One pin is the hinge of a drive's latching lever, and it must never work loose. Sizes in mm, z from the carrier's mid-height.

- It goes in from above through a zinc casting: an upper ear with a 3.0 hole and a seat 6.8 wide at z 3.8, and a lower ear with a 2.5 hole, countersunk at 90 degrees to 3.5 at its underside, z -4.
- Between the ears, 6.3 apart, it passes a plastic lever (hole 3.0), a steel cam (hole 3.1) and a loose spring coil.
- The cam, 1.5 thick round the pin, from z -1.7 to -0.2, loads it sideways with up to 335 N.
- The next carrier passes at z 5.3 above, and close below: nothing may project at the underside.
- 200,000 a year, fitted once.

A headed pin with a tail that is formed after fitting needs no clip or thread, and the countersink below leaves room for it. The steel must therefore be soft: C10C, cold-headed, nickel-plated, with its tail peened into the countersink, flush at z -4.

The shank is 2.9 mm, to turn freely in the lever. Taking the ears as plain supports 6.3 mm apart, 335 N over the cam's 1.5 mm, centred 0.95 mm below the middle, gives about 420 Nmm. On a section modulus of 2.4 mm3 that is 175 MPa, which headed low-carbon steel bears.

The tail is 2.4 mm. A short cone joins it to the shank and leads the pin through the parts between the ears. The cone ends just below the fork's gap, at z -3.15.

The head is 5 mm wide and 0.7 mm high, with a chamfered edge. It stands at z 4.5, which is 0.8 mm below the next carrier.

The model, in CadQuery:

```python
"""Pivot pin."""

import cadquery as cq

CARRIER_T = 8
MID = CARRIER_T / 2
PIN_D, PIN_TAIL_D, PIN_HEAD_D, PIN_HEAD_H = 3, 2.5, 5, 0.7
PIN_SEAT_DEPTH = 0.2
PEEN_D = 3.5
FORK_H = 6.1


def pin_profile(peened=True):
    """As (r, z), from the head to the tail. Its point and its cone lead it through lever, spring and cam."""
    seat, shoulder, r, tail = MID - PIN_SEAT_DEPTH, -FORK_H / 2 - 0.1, PIN_D / 2 - 0.05, PIN_TAIL_D / 2 - 0.05
    sink = (PEEN_D - PIN_TAIL_D) / 2
    end = [(tail, sink - MID), (tail + sink, -MID), (0, -MID)] if peened else [(tail, 0.1 - MID), (tail - 0.5, -0.4 - MID), (0, -0.4 - MID)]
    top = seat + PIN_HEAD_H
    return [(0, top), (PIN_HEAD_D / 2 - 0.25, top), (PIN_HEAD_D / 2, top - 0.25), (PIN_HEAD_D / 2, seat), (r, seat), (r, shoulder + 0.45), (tail, shoulder), *end]


peened = True

pin = (
    cq.Workplane("XZ")
    .polyline(pin_profile(peened))
    .close()
    .revolve(360, (0, 0, 0), (0, 1, 0))
)

result = pin
```
